A 6 mm gear motor tilts a drone's camera, and this part takes the drive off its shaft. Distances are in mm from the motor's front face.
- Shaft: ø2, ending at 2.8. From 1.1 outward it has a flat, 0.5 from the axis.
- A fixed plate in front of the motor ends at 1.0.
- Mating gear: acetal, 42 teeth, module 0.4, 20°, profile shift −0.3, teeth from 1.15 to 2.35, axis 10.75 away. It must turn 3.5 times slower than the shaft.
- A cover wall stands at about 4.3.
- Load: 1.25 N at the teeth, reversing, at up to 46 rpm.
- The part must stay in mesh for life, even if its grip on the shaft loosens.
- 200,000 a year.

A ratio of 3.5 to 42 teeth means 12 teeth. At 20° so few would be undercut without a shift of (17 − 12) / 17 = 0.29, so the profile is shifted by +0.3, which also suits the mating gear's −0.3.

Torque passes through a flat inside the bore: 1.25 N × 2.4 mm = 3 mN m. The round part of the bore, 1.98 mm with 0/−0.07, only has to stop the pinion sliding, with 0.02 to 0.09 mm of grip.

That grip may relax, so the pinion is 2.7 mm long, though the mating teeth are only 1.2 mm wide. Its end stands about 0.5 mm from the cover. If it creeps that far, more than half of the mating width is still in mesh.

PA6 is tough enough for the press fit and runs well on acetal. The part is injection moulded, with its gate sunk in the end face.

CAD program (OpenSCAD, mm):

```openscad
/* Motor pinion. Pressed on the gear motor's shaft, which turns it by a flat. It reaches nearly to the cover, which keeps it in mesh.
z = 0 is its inner end, 1.1 mm from the motor's front face; z points away from the motor. */

$fn = 96;

MODULE = 0.4;
SHIFT = 0.3;
BACKLASH = 0.05;
PINION_TEETH = 12;
PINION_W = 2.7;
PINION_BORE = 1.98;
GATE_PIT_D = 1;
GATE_PIT_H = 0.25;
PINION_GATE_R = 1.25;
TILT_SHAFT_D = 2;
TILT_SHAFT_FLAT = 0.5;
eps = 0.1;


function polar(r, angle, about = [0, 0]) = about + r * [cos(angle), sin(angle)];

// The points of an arc from a through b to c.
function arc(a, b, c, steps = 8) =
    let (
        u = b - a,
        v = c - a,
        centre = a + [v.y * (u * u) - u.y * (v * v), u.x * (v * v) - v.x * (u * u)] / (2 * cross(u, v)),
        from = a - centre,
        to = c - centre,
        first = atan2(from.y, from.x),
        sweep = atan2(cross(from, to), from * to)
    )
    [for (i = [0:steps]) polar(norm(from), first + sweep * i / steps, centre)];

// The angle in degrees that an involute has turned through at radius r.
function involute(r, base) = let (a = acos(min(base / r, 1))) tan(a) * 180 / PI - a;

// An involute wheel at 20 degrees, with a tooth on +x.
module gear_face(teeth, shift) {
    pitch = MODULE * teeth / 2;
    base = pitch * cos(20);
    tip = pitch + MODULE * (1 + shift);
    root = pitch - MODULE * (1.25 - shift);
    function half(r) = (MODULE * (PI / 2 + 2 * shift * tan(20)) - BACKLASH) / (2 * pitch) * 180 / PI
        + involute(pitch, base) - involute(r, base);
    start = max(base, root + 0.03);
    radii = [start, (start + tip) / 2, tip - 0.03];

    polygon([
        for (k = [0:teeth - 1])
            let (
                middle = 360 * k / teeth,
                up = [for (r = radii) polar(r, middle - half(r))],
                down = [for (r = radii) polar(r, middle + half(r))]
            )
            each concat(
                [polar(root, middle - half(start))],
                arc(up[0], up[1], up[2]),
                arc(down[2], down[1], down[0]),
                [polar(root, middle + half(start))]
            )
    ]);
}

// The bore, with the flat that the shaft turns.
module bore() {
    difference() {
        circle(d = PINION_BORE);
        translate([TILT_SHAFT_FLAT, -TILT_SHAFT_D / 2])
            square([TILT_SHAFT_D, TILT_SHAFT_D]);
    }
}

// The lead-in of a bore of diameter d, at 45 degrees, up from z = 0.
module flare(d, depth) {
    end = depth + 0.05;
    r = d / 2 - 0.05;
    translate([0, 0, -eps])
        cylinder(h = end + eps, r1 = r + end + eps, r2 = r);
}

// A pit in a face that looks up, with 10 degrees of draft.
module gate_pit(r, face) {
    height = GATE_PIT_H + eps;
    translate([r, 0, face - GATE_PIT_H])
        cylinder(h = height, r1 = GATE_PIT_D / 2, r2 = GATE_PIT_D / 2 + height * tan(10));
}


difference() {
    linear_extrude(PINION_W)
        difference() {
            gear_face(PINION_TEETH, SHIFT);
            bore();
        }
    flare(TILT_SHAFT_D, 0.2);
    gate_pit(PINION_GATE_R, PINION_W);
}
```
